A 240 g quadcopter lands on four feet, one under each motor. Design the foot. Datum: motor axis, at the underside of the 2 mm frame plate.

- The plate has a 4.5 mm hole on the axis. The motor's shaft end reaches 0.3 mm into it from above and must turn freely.
- Four M2 motor screws lie on a 9 mm circle. Two of them clamp the motor straight on the plate; their heads are 3.5 mm across and 1.3 mm high. The other two, 6 mm long, may hold the foot. They must enter the motor by 2 mm and no more.
- Wire ties hang 3.7 mm below the plate and must clear the floor by at least 5 mm.
- Load: 18 N in a hard landing on all feet, 72 N if one foot lands first.
- The propeller's air blows past.
- The maker needs 12,000 a year.

The foot must give on landing and yet stay put, so it is soft TPU, injection moulded at this quantity.

A flange 14 mm across and 2 mm thick lies against the plate. With 2 mm of flange and 2 mm of plate, a 6 mm screw enters the motor by 2 mm when its head just meets the flange. Turned further, it would squash the soft TPU and enter too deep, so it must stop there; a nylon locking patch on its thread keeps it from working loose. Two notches, 3.7 mm wide, pass the heads of the other screws, which therefore clamp metal on metal.

A 4.6 mm spigot presses into the 4.5 mm hole and holds the foot until the screws go in. It is 1.2 mm high, which leaves 0.5 mm to the shaft.

The leg ends 10.5 mm below the plate, so the ties clear the floor by 6.8 mm. It tapers from 5.2 to 3 mm, which releases it from the mould and blocks little air. At 18 N the stress just above the rounded tip is about 2.2 MPa. A tapered core from above thins the thick root. One foot taking 72 N will squash visibly; that needs testing.

The part in build123d (millimetres):

```python
"""Skid. The flange's upper face is z = 0."""

from build123d import *

SKID_H = 10.5
HEAD_D = 3.5
CLEAR_D = 2.2
PAD_D = 14
SHAFT_CLEAR_D = 4.5
MOTOR_PCD = 9
SKID_T, SKID_ROOT_D, SKID_TIP_D = 2, 5.2, 3
SKID_CORE = (0.7, 1.1, 5.5)  # cored from above: radius at the floor, at the mouth, and depth
SPIGOT_D, SPIGOT_H, SPIGOT_LEAD, SKID_NOTCH = SHAFT_CLEAR_D + 0.1, 1.2, 0.3, HEAD_D + 0.2
HANGING = (Align.CENTER, Align.CENTER, Align.MAX)

with BuildPart() as skid:
    with BuildSketch(Plane.XZ) as section:
        Polygon((0, SPIGOT_H), (0, -SKID_H), (SKID_TIP_D / 2, -SKID_H), (SKID_ROOT_D / 2, -SKID_T), (PAD_D / 2 - 0.1, -SKID_T), (PAD_D / 2, 0),
                (SPIGOT_D / 2, 0), (SPIGOT_D / 2, SPIGOT_H - SPIGOT_LEAD), (SPIGOT_D / 2 - SPIGOT_LEAD, SPIGOT_H), align=None)
        fillet(section.vertices().group_by(Axis.Y)[0].sort_by(Axis.X)[-1], 0.9)
        fillet(section.vertices().group_by(Axis.X)[-2], 0.4)
    revolve(axis=Axis.Z)
    with GridLocations(MOTOR_PCD, 0, 2, 1):
        Hole(CLEAR_D / 2)
    with BuildSketch(), GridLocations(0, 2 * MOTOR_PCD, 1, 2):
        SlotCenterToCenter(MOTOR_PCD, SKID_NOTCH, rotation=90)
    extrude(amount=-SKID_T, mode=Mode.SUBTRACT)
    with Locations((0, 0, SPIGOT_H)):
        Cone(*SKID_CORE, align=HANGING, mode=Mode.SUBTRACT)

result = skid.part
```
